This part caps one side of a dropped sensor ball's core, and holds its gas cells and a cord eye.

Datum: ball centre, z to the pole; mm.
- Deck: radius 50.5, rim at z 9, locating tab 6 wide and 3 high at 150°.
- Hexagon spacers: 5.5 across flats, r 46 at -16°, 104°, 224°, ending at z 15. M3 screws press 10 mm flanges down at z 20.5.
- Eye: seat z 42.5, 7 x 7.5 spigot, M5 flange nut at z 31; 2800 N outward.
- Four gas cells: 20 across, at x, y = ±11.75, z 24 to 40.6; 2 mm foam rings on top, squeezed to 1.4.
- Gas board: 58 across, with three ears 9 wide, face at z 23.5; M3 holes at r 32, -14°, 106°, 226°.
- Vents: 15 x 6 at r 22, -81° and 99°, seats at z 47.5.
- Cameras: 14 square, 53° from the pole at 46°, 166°, 286°; backs 48.9 from centre, retreating 10.
- Soft skin, radius 65.5, over foam: carries the cameras. Its wells reach in to the eye (15.2 across, down to z 43.5), the screws' flanges (10.6 across, z 21.9) and the vents (23.2 x 11.2, z 49.4).
- 200 yearly.

Closed air ducts, cups and a dome in one piece suit powder printing in PA12, and 200 a year would not repay a mould with that many cores.

The eye's nut bears on 87 mm², so 2800 N gives 32 MPa. The pull then runs through the block of four cups and three piers to the legs, where each screw holds 930 N. The dome itself is only 1.8 mm thick. A low cone at the pole bears the hoop tension round the eye.

The cups have 2.4 mm walls and 0.45 mm play round each cell. Their roof at z 42 squeezes the foam rings to 1.4 mm and keeps the cells in their sockets. Each vent feeds two cells through channels 5 mm wide and 2 mm high under a 1.6 mm cover.

Camera openings are 15.5 mm square and run 1.5 mm deeper than the retreat. At 46°, though, a gas cell stands in the opening, and leaves the camera only 0.3 mm beyond its retreat. Six 15 mm windows save mass and let heat out. A slot for the deck's tab makes the crown fit one way only.

CAD program (build123d, mm):

```python
"""Sensor crown. Its roof keeps the gas sensors in their sockets, its cups surround them, and its ducts bring them outside air only."""

import math
from collections import namedtuple
from build123d import *

DRAFT = 2
LEAD_IN = 0.5
POD_R = 65.5
POD_WALL = 1.6
STROKE = 10
CAMERA_TILT = 53  # from the pole
Dimple = namedtuple("Dimple", "d floor_d floor_r")
CAMERA_DIMPLE = Dimple(24, 10, 59.5)
SCREW_R = 46
SCREW_BORE_D = 7.4
SPACER_L = 30
SLOT_L, SLOT_W, SLOT_DRAFT = 20, 8, 8
Half = namedtuple("Half", "camera screw slot slot_r slot_z key windows")  # azimuths of the first camera, the first screw and the slot; of its crown's key and first windows
RADIO_HALF = Half(36, 16, 73, 30, 53, 88, (70, 102))
SENSOR_HALF = Half(46, -16, -81, 22, 51, 150, (16, 74))
VENT = (15, 6)
MEMBRANE = (20, 11)
ANCHOR_MOUTH_D = 22
ANCHOR_WELL_D, ANCHOR_SEAT_R, ANCHOR_NUT_R = 12, 42.5, 31
EYE_D = 11
EYE_FLANGE_T = 1
EYE_THREAD = 5
EYE_SPIGOT_D = 7
EYE_SPIGOT_L = 7.5
EYE_STEP = (EYE_SPIGOT_D - EYE_THREAD) / 2
ANCHOR_PAD_R = ANCHOR_SEAT_R + EYE_FLANGE_T  # the inside of a well's floor
FIT = 0.3  # play between sintered pieces
THIN = 1.6
CORE_R = 50.5
CORE_WALL = 1.8
DECK_Z = 9
PAD_T = 2
PAD_SET = 1.4
BOARD_Z = 12
COLUMN_D, LEG_Z, KEY = 10.4, 20.5, (6, 3)
LEG_SOCKET_D, LEG_HOLE_D = 6.9, 4  # three legs, 80 mm apart, all go on
M3_INSERT_D = 4
INSERT_DEPTH = 6
INSERT_ROOM = 2
RETREAT = 1.5  # play round what the skin carries
CAP_R, CAP_Z, CAP_SLOPE = 13, 52, 35  # a low cone on each crown bears the hoop tension round the anchor's well
CUP_PLAY, CUP_WALL, SENSOR_PIER_W, PIER_ROOT_R = 0.45, 2.4, 14.5, 9
PIER_W, PIER_R, PIER_Z, FOOT_D = 18, 28, 17, 13  # a pier joins each leg to the cups and the dome: the leg's width at its top, the radius where the pier's underside comes down to the gas board's face, how far down the pier reaches, and the width of the leg's foot
CAMERA_W = 14
CAMERA_L = 9
CAMERA_SEAT_R = CAMERA_DIMPLE.floor_r - POD_WALL
WINDOW_TILT, WINDOW_D = 64, 15  # they lighten a crown and let the heat out
PCB_T = 1.6
MAIN_BOARD_D = 81
GAS_BOARD_D, GAS_POST_R, GAS_POST_AZ, GAS_EAR_D, GAS_Z = 58, 32, 14, 9, 23.5
CAN_D, CAN_H, CAN_PITCH, CAN_AZ = 20, 16.6, 23.5, 45  # 4-series gas sensors
CAN_GASKET_D = 18
PIN_SOCKET_FLANGE = (2.8, 0.5)
SENSOR_ROOF_Z = GAS_Z + PIN_SOCKET_FLANGE[1] + CAN_H + PAD_SET
DUCT_W, DUCT_H, VENT_SEAT_Z = 5, 2, 47.5
BASE = (Align.CENTER, Align.CENTER, Align.MIN)
FLIP = Rot(180, 0, 0)
HALF_TURNS, THIRDS, QUARTERS = (0, 180), (0, 120, 240), (0, 90, 180, 270)


def radial(polar, azimuth):
    """A frame at the pod's centre whose z points outward."""
    return Rot(0, 0, azimuth) * Rot(0, polar, 0)


def around(radius, azimuth, z=0):
    return Rot(0, 0, azimuth) * Pos(radius, 0, z)


def cameras(half):
    return [radial(CAMERA_TILT, half.camera + k) for k in THIRDS]


def screws(half, radius=SCREW_R, z=0):
    return [around(radius, half.screw + k, z) for k in THIRDS]


def slots(half, z=0):
    """The frames of a half's slots, with x along their length: one for the switch, or two for the gas."""
    return [around(half.slot_r, half.slot + k, z) * Rot(0, 0, 90) for k in (HALF_TURNS if half is SENSOR_HALF else (0,))]


def slope(height, angle=DRAFT):
    return height * math.tan(math.radians(angle))


def turned(*corners):
    """The solid of revolution about z of an outline of (radius, z) corners."""
    with BuildPart() as solid:
        with BuildSketch(Plane.XZ):
            Polygon(*corners, align=None)
        revolve(axis=Axis.Z)
    return solid.part


def drafted_slot(length, width, z0, z1, angle):
    """A slot of that size at z0, which widens toward z1."""
    with BuildPart() as solid:
        for z, grow in ((z0, 0), (z1, 2 * slope(abs(z1 - z0), angle))):
            with BuildSketch(Plane.XY.offset(z)):
                SlotOverall(length + grow, width + grow)
        loft(ruled=True)
    return solid.part


def dome(radius, above=0, below=POD_R):
    """The part of a ball about the origin that lies between two heights."""
    with BuildPart() as solid:
        with BuildSketch(Plane.XZ):
            Circle(radius)
            with Locations((0, above)):
                Rectangle(radius, below - above, align=(Align.MIN, Align.MIN), mode=Mode.INTERSECT)
        revolve(axis=Axis.Z)
    return solid.part


def well(d, floor, angle=DRAFT, mouth=POD_R + 1):
    """A drafted round well from its floor out past the pod's skin."""
    return turned((0, floor), (d / 2, floor), (d / 2 + slope(mouth - floor, angle), mouth), (0, mouth))


def anchor_well(wall=0):
    """Narrow where it lies in the core, and flared through the foam, so that the tendons leave it clear."""
    floor, throat = ANCHOR_PAD_R + POD_WALL - wall, ANCHOR_WELL_D / 2 + wall
    return turned((0, floor), (throat, floor), (throat + slope(CORE_R - floor), CORE_R), (ANCHOR_MOUTH_D / 2 + wall, POD_R + 1), (0, POD_R + 1))


def insert_hole(d):
    """The hole for a heat-set insert, down from z = 0."""
    return turned((0, 0), (0, -INSERT_DEPTH - INSERT_ROOM), (d / 2, -INSERT_DEPTH - INSERT_ROOM), (d / 2, 0))


def led_in(d, depth):
    """A blind hole with a lead-in, from its mouth at z = 0 upward."""
    return turned((0, 0), (d / 2 + LEAD_IN, 0), (d / 2, LEAD_IN), (d / 2, depth), (0, depth))


def anchor_room():
    """What the core leaves free for an anchor along z: a stepped hole for its shank, a seat for its flange, and a recess for the skin's well."""
    thread, spigot, flange = ((d + FIT) / 2 for d in (EYE_THREAD, EYE_SPIGOT_D, EYE_D + FIT))
    step = ANCHOR_SEAT_R - EYE_SPIGOT_L - 2 * FIT
    with BuildPart() as room:
        add(turned((0, ANCHOR_NUT_R), (thread, ANCHOR_NUT_R), (thread, step - EYE_STEP), (spigot, step), (spigot, ANCHOR_SEAT_R - FIT), (spigot + FIT, ANCHOR_SEAT_R),
                   (flange, ANCHOR_SEAT_R), (flange, CORE_R), (0, CORE_R)))
        add(anchor_well(POD_WALL + FIT))
    return room.part


def key(half, play=0):
    """A tab on the deck's rim, which lets a crown go on one way only."""
    with BuildPart() as tab:
        with Locations(around(CORE_R - KEY[1] - 2 * play, half.key, DECK_Z - 1)):
            Box(2 * KEY[1], KEY[0] + 2 * play, KEY[1] + 1 + play, align=(Align.MIN, Align.CENTER, Align.MIN))
        add(dome(CORE_R + play), mode=Mode.INTERSECT)
    return tab.part


def crown_skin(play=0):
    """A crown's outside, with so much round it."""
    top, foot = CAP_Z + play, ANCHOR_SEAT_R
    with BuildPart() as skin:
        add(dome(CORE_R + play))
        add(turned((0, foot), (CAP_R + play + slope(top - foot, 90 - CAP_SLOPE), foot), (CAP_R + play, top), (0, top)))
    return skin.part


def crown(half, frame):
    """A dome on three legs. The frame inside it leads the pole anchor's pull down to them, past the skin's screw bores."""
    with BuildPart() as room:
        add(dome(CORE_R - CORE_WALL))
        with Locations([radial(WINDOW_TILT, window + k) for window in half.windows for k in THIRDS]):
            Cylinder(WINDOW_D / 2, POD_R, align=BASE)
        add(frame, mode=Mode.SUBTRACT)
    with BuildPart() as legs:
        with Locations(screws(half, z=DECK_Z)):
            Cone(FOOT_D / 2, PIER_W / 2, LEG_Z - DECK_Z, align=BASE)
        add(dome(CORE_R - CORE_WALL / 2), mode=Mode.INTERSECT)
        with Locations(screws(half, z=DECK_Z)):
            Cone(FOOT_D / 2, COLUMN_D / 2, LEG_Z - DECK_Z, align=BASE)
        if half is RADIO_HALF:
            add(turned((0, 0), (MAIN_BOARD_D / 2 + FIT, 0), (MAIN_BOARD_D / 2 + FIT, BOARD_Z + PCB_T + FIT), (MAIN_BOARD_D / 2 - 4, PIER_Z), (0, PIER_Z)), mode=Mode.SUBTRACT)
    with BuildPart() as part:
        add(crown_skin())
        split(bisect_by=Plane.XY.offset(DECK_Z))
        add(room.part, mode=Mode.SUBTRACT)
        add(legs.part)
        with BuildSketch(*[place * Pos(0, 0, CAMERA_SEAT_R) for place in cameras(half)]):
            RectangleRounded(CAMERA_W + RETREAT, CAMERA_W + RETREAT, 2 * RETREAT)
        extrude(amount=-CAMERA_L - STROKE - RETREAT, mode=Mode.SUBTRACT)
        with Locations(screws(half, z=DECK_Z)):
            add(led_in(LEG_SOCKET_D, SPACER_L / 2 - DECK_Z + 3 * FIT), mode=Mode.SUBTRACT)
            Cylinder(LEG_HOLE_D / 2, LEG_Z - DECK_Z, align=BASE, mode=Mode.SUBTRACT)
        with Locations(screws(half)):
            add(well(SCREW_BORE_D + 2 * (POD_WALL + FIT), LEG_Z, DRAFT / 2), mode=Mode.SUBTRACT)
        add([key(half, FIT), anchor_room()], mode=Mode.SUBTRACT)
    return part.part


def duct_plan(skin=0):
    """A duct seen from the pole, with so much round it: a vent, and a flat channel from each of its ends to the port of a gas sensor."""
    vent = slots(SENSOR_HALF)[0]
    with BuildSketch() as plan:
        with Locations(vent):
            SlotOverall(VENT[0] + 2 * skin, VENT[1] + 2 * skin)
        for side in (1, -1):
            port, end = Vector(side * CAN_PITCH / 2, -CAN_PITCH / 2), (vent * Pos(side * (VENT[0] - VENT[1]) / 2, 0)).position
            SlotCenterPoint((port + end) / 2, port, DUCT_W + 2 * skin)
    return plan.sketch


def duct_blocks(play=0):
    """Each covers the whole of one duct, and is the seat of its vent's gasket."""
    with BuildPart() as block:
        with BuildSketch(Plane.XY.offset(SENSOR_ROOF_Z - 10 * play)):
            add(duct_plan(THIN + play))
            with Locations(slots(SENSOR_HALF)[0]):
                SlotOverall(MEMBRANE[0] + 2 * play, MEMBRANE[1] + 2 * play)
        extrude(amount=VENT_SEAT_Z - SENSOR_ROOF_Z + 11 * play)
    return [Rot(0, 0, turn) * block.part for turn in HALF_TURNS]


def ducts():
    """The two ducts, each with the room that the dome leaves for its vent's gasket and the skin over it."""
    floor = VENT_SEAT_Z - THIN - DUCT_H
    with BuildPart() as duct:
        with BuildSketch(Plane.XY.offset(floor)):
            add(duct_plan())
        extrude(amount=DUCT_H)
        with BuildSketch(slots(SENSOR_HALF, floor)[0]):
            SlotOverall(*VENT)
        extrude(amount=VENT_SEAT_Z - floor)
        with Locations(slots(SENSOR_HALF)[0]):
            add(drafted_slot(SLOT_L + 2 * POD_WALL + FIT, SLOT_W + 2 * POD_WALL + FIT, VENT_SEAT_Z, POD_R, SLOT_DRAFT))
        with Locations([Pos(side * CAN_PITCH / 2, -CAN_PITCH / 2, SENSOR_ROOF_Z) for side in (1, -1)]):
            Cylinder(DUCT_W / 2 - FIT, floor - SENSOR_ROOF_Z, align=BASE)
    return [Rot(0, 0, turn) * duct.part for turn in HALF_TURNS]


def sensor_frame():
    """A cup round each gas sensor, all four grown into one block, and three piers, each of which straddles an ear of the gas board."""
    pocket = CAN_D / 2 + CUP_PLAY
    with BuildPart() as frame:
        with BuildSketch(Plane.XY.offset(ANCHOR_NUT_R)):
            Circle(CAN_PITCH / 2)
            with Locations(can_places()):
                Circle(pocket + CUP_WALL)
        extrude(amount=CORE_R)
        add(dome(CORE_R, SENSOR_ROOF_Z - PAD_T))
        with BuildSketch(*[place * Rot(90, 0, 0) for place in screws(SENSOR_HALF, 0)]):
            Polygon((PIER_ROOT_R, ANCHOR_NUT_R), (PIER_R, GAS_Z), (SCREW_R - PIER_W / 2 + THIN, PIER_Z), (CORE_R, PIER_Z), (CORE_R, CORE_R), (PIER_ROOT_R, CORE_R), align=None)
        extrude(amount=SENSOR_PIER_W / 2, both=True)
        with Locations(can_places()):
            add(turned((0, 0), (pocket, 0), (pocket, SENSOR_ROOF_Z - PAD_SET), (CAN_GASKET_D / 2, SENSOR_ROOF_Z), (0, SENSOR_ROOF_Z)), mode=Mode.SUBTRACT)
        with BuildSketch():
            Circle(GAS_BOARD_D / 2 + RETREAT)
            with Locations([FLIP * place * FLIP for place in gas_board_holes()]):
                SlotCenterPoint((-GAS_EAR_D, 0), (0, 0), GAS_EAR_D + 2 * CUP_PLAY)
        extrude(amount=GAS_Z, mode=Mode.SUBTRACT)
    return frame.part


def gas_board_holes(z=0):
    return [around(GAS_POST_R, GAS_POST_AZ + k, z) for k in THIRDS]


def can_places():
    """The four gas sensors, on the gas board's face toward the pole."""
    return [around(CAN_PITCH / math.sqrt(2), CAN_AZ + k) for k in QUARTERS]


with BuildPart() as part:
    add(crown(SENSOR_HALF, sensor_frame()))
    add(duct_blocks())
    add(ducts(), mode=Mode.SUBTRACT)
    with Locations([FLIP * place for place in gas_board_holes(-GAS_Z)]):
        add(insert_hole(M3_INSERT_D), mode=Mode.SUBTRACT)

result = part.part
```
